We need the ring that joins a cryopump to the customer's gate valve. Heights count from the valve's flat face.

- Valve: 6 inch ANSI, 279.4 mm outside, eight 22 mm holes on 241.3 mm, straddling the centre lines. Nothing may stand past its face.
- Seal: an FKM O-ring, 200 x 4 mm, held on our side. It must stay in place with the inlet down.
- Shell: a rolled stainless 304 tube, 200 mm outside with a 2 mm wall. Its edge sits at 6 mm; allow 0.8 mm on diameter for its shape.
- Cold shield: 186 mm outside, fitted through the ring and ending at 7.8 mm. Keep 3 mm clear of it.

The pump weighs 23.5 kg and may lie on its side, which puts at most 130 N m on the joint. Inside there is 1e-8 mbar, or 20 kPa over atmosphere during regeneration at up to 60 °C. After years shut, it must be possible to force the joint open. Quantity: 400 a year.

The shell is stainless 304, so the ring is too, and the two are TIG welded. A laser-cut ring is turned; groove and holes are milled.

The groove's inner wall is 204 mm across. It stretches the 200 mm O-ring by 2%, which holds the ring with the face down, and vacuum pulls the ring against the same wall. A depth of 3 mm squeezes the 4 mm cord by 25%. The groove ends at 214.8 mm, inside the bolt holes.

The 196 mm bore leaves 5 mm round the shield. Above 6 mm it opens to 200.8 mm, a socket 10 mm deep for the unmachined shell.

Load does not set the 16 mm thickness. Tilting gives 4 x 130 / (8 x 0.2413) = 269 N on the worst bolt, and 20 kPa over 214.8 mm adds 91 N.

Four M6 threads on 260.4 mm take screws that push against the valve's flange and part a stuck joint. Bore, groove and bolt holes have 0.3 mm chamfers.

The part in FreeCAD (millimetres):

```python
"""Inlet flange."""

import FreeCAD as App
import Part
from FreeCAD import Vector
import math

DEBURR = 0.3  # chamfer on the milled and drilled edges that a hand meets
INLET_D, INLET_T, INLET_PCD, JACK_PCD = 279.4, 16, 241.3, 260.4
INLET_RING = (200, 4)
INLET_GROOVE = (INLET_RING[0] + 4, INLET_RING[1])  # stretches the ring, so that it stays in with the inlet down
SHELL_D = 200
WALL = 2
SHELL_Z = 6
SHELL_GAP = 0.8  # on diameter; the rolled shell enters its socket unmachined


def polar(r, angle, z=0):
    return Vector(r * math.cos(math.radians(angle)), r * math.sin(math.radians(angle)), z)


def on_circle(pcd, angles, z=0):
    return [polar(pcd / 2, a, z) for a in angles]


def evenly(n, first=0):
    return [first + 360 * k / n for k in range(n)]


QUARTERS = evenly(4)
INLET_HOLES = [(on_circle(INLET_PCD, evenly(8, 22.5)), 22), (on_circle(JACK_PCD, QUARTERS), 6)]  # places, diameter


def disc(d, z0, z1):
    return Part.makeCylinder(d / 2, z1 - z0, Vector(0, 0, z0))


def face_gland(ring):
    """Inner diameter, outer diameter and depth of the groove for a face O-ring, squeezed 25%."""
    return ring[0], ring[0] + 2.7 * ring[1], 0.75 * ring[1]


def face_groove(ring, z):
    inner, outer, depth = face_gland(ring)
    return disc(outer, z - depth, z + depth).cut(disc(inner, z - depth, z + depth))


def rim(piece, d, z):
    return [e for e in piece.Edges if isinstance(e.Curve, Part.Circle)
            and abs(e.Curve.Radius - d / 2) < 0.01 and abs(e.Curve.Center.z - z) < 0.01]


# 6 inch ANSI
p = disc(INLET_D, 0, INLET_T)
p = p.makeChamfer(1, rim(p, INLET_D, 0) + rim(p, INLET_D, INLET_T))
p = p.cut(disc(SHELL_D - 2 * WALL, 0, INLET_T))
p = p.cut(disc(SHELL_D + SHELL_GAP, SHELL_Z, INLET_T))
p = p.cut(face_groove(INLET_GROOVE, 0))
for places, d in INLET_HOLES:
    for at in places:
        p = p.cut(Part.makeCylinder(d / 2, INLET_T, at))

edges = []
for d in (SHELL_D - 2 * WALL, *face_gland(INLET_GROOVE)[:2]):
    edges += rim(p, d, 0)
bolt_d = INLET_HOLES[0][1]
edges += rim(p, bolt_d, 0) + rim(p, bolt_d, INLET_T)
p = p.makeChamfer(DEBURR, edges)

result = p
Part.show(result)
```
